A gearmotor turns steadily one way, and this crank makes it swing a figure's tail to and fro.

- Datum: the motor shaft's axis. The shaft is Ø15 with a 5 mm key and stands 22 mm out of the motor's face; a 5 mm mounting plate takes up the first part.
- The link rod has an M10 ball end, 14 mm wide, held by an M10 bolt over a 6 mm spacer.
- The rod's far end moves a lever of 60 mm on the tail, which must swing at least 35° in all.
- An inductive switch, range 4 mm, has its face 35.2 mm from the axis. It must sense the crank once a turn.
- The motor gives 15 N·m, 30 N·m at peak. A hand on the parked tail pulls 1,920 N along the crank.
- Damp air.
- Yearly need: 24.

The swing sets the throw. With 20 mm on a 60 mm lever, the tail moves about 2 × asin(20/60) = 39°.

The crank is a flat 10 mm plate of 304, laser cut. Then the bore is reamed, the keyway broached and the pin hole tapped M10. Stainless needs no paint in the bore.

The rod pulls 18 mm off the plate's mid-plane: 1,920 N × 18 mm = 35 N·m, which over the 17 mm of plate left beside the bore is 122 MPa against 210.

Only 7.5 mm remains between bore and pin hole. The keyway therefore lies on the opposite side, where it does not thin that web. The hub's radius of 16 mm is the shaft's 7.5, half the key's height and a 6 mm M4 set screw that presses on the key. The nose has a radius of 14 mm and passes the switch at 35.2 − 34 = 1.2 mm, while the hub stays out of its range.

CAD program (FreeCAD, mm):

```python
"""Tail crank."""

import math
import FreeCAD as App
import Part
from FreeCAD import Vector


def polar(r, degrees):
    return Vector(r * math.cos(math.radians(degrees)), r * math.sin(math.radians(degrees)), 0)


LEVER_T = 10
shaft, key = 15, 5
d = 10
throw = 20
SET_SCREW = 6  # M4

crank_nose = 1.5 * d - 1
crank_hub = shaft / 2 + key / 2 + SET_SCREW
keyway_floor = shaft / 2 + key / 2 - 0.2  # DIN 6885

eye = Vector(throw, 0, 0)
leave = math.degrees(math.acos((crank_hub - crank_nose) / throw))
hub_top, hub_bottom = polar(crank_hub, leave), polar(crank_hub, -leave)
nose_top, nose_bottom = eye + polar(crank_nose, leave), eye + polar(crank_nose, -leave)
outline = Part.Wire([
    Part.Arc(hub_top, Vector(-crank_hub, 0, 0), hub_bottom).toShape(),
    Part.LineSegment(hub_bottom, nose_bottom).toShape(),
    Part.Arc(nose_bottom, Vector(throw + crank_nose, 0, 0), nose_top).toShape(),
    Part.LineSegment(nose_top, hub_top).toShape(),
])

part = Part.Face(outline).extrude(Vector(0, 0, LEVER_T))
part = part.cut(Part.makeCylinder(shaft / 2, LEVER_T))
part = part.cut(Part.makeCylinder(d / 2, LEVER_T, eye))
part = part.cut(Part.makeBox(keyway_floor, key, LEVER_T, Vector(-keyway_floor, -key / 2, 0)))
part = part.cut(Part.makeCylinder(2, 2 * crank_hub, Vector(0, 0, LEVER_T / 2), Vector(-1, 0, 0)))  # M4

result = part.removeSplitter()
Part.show(result)
```
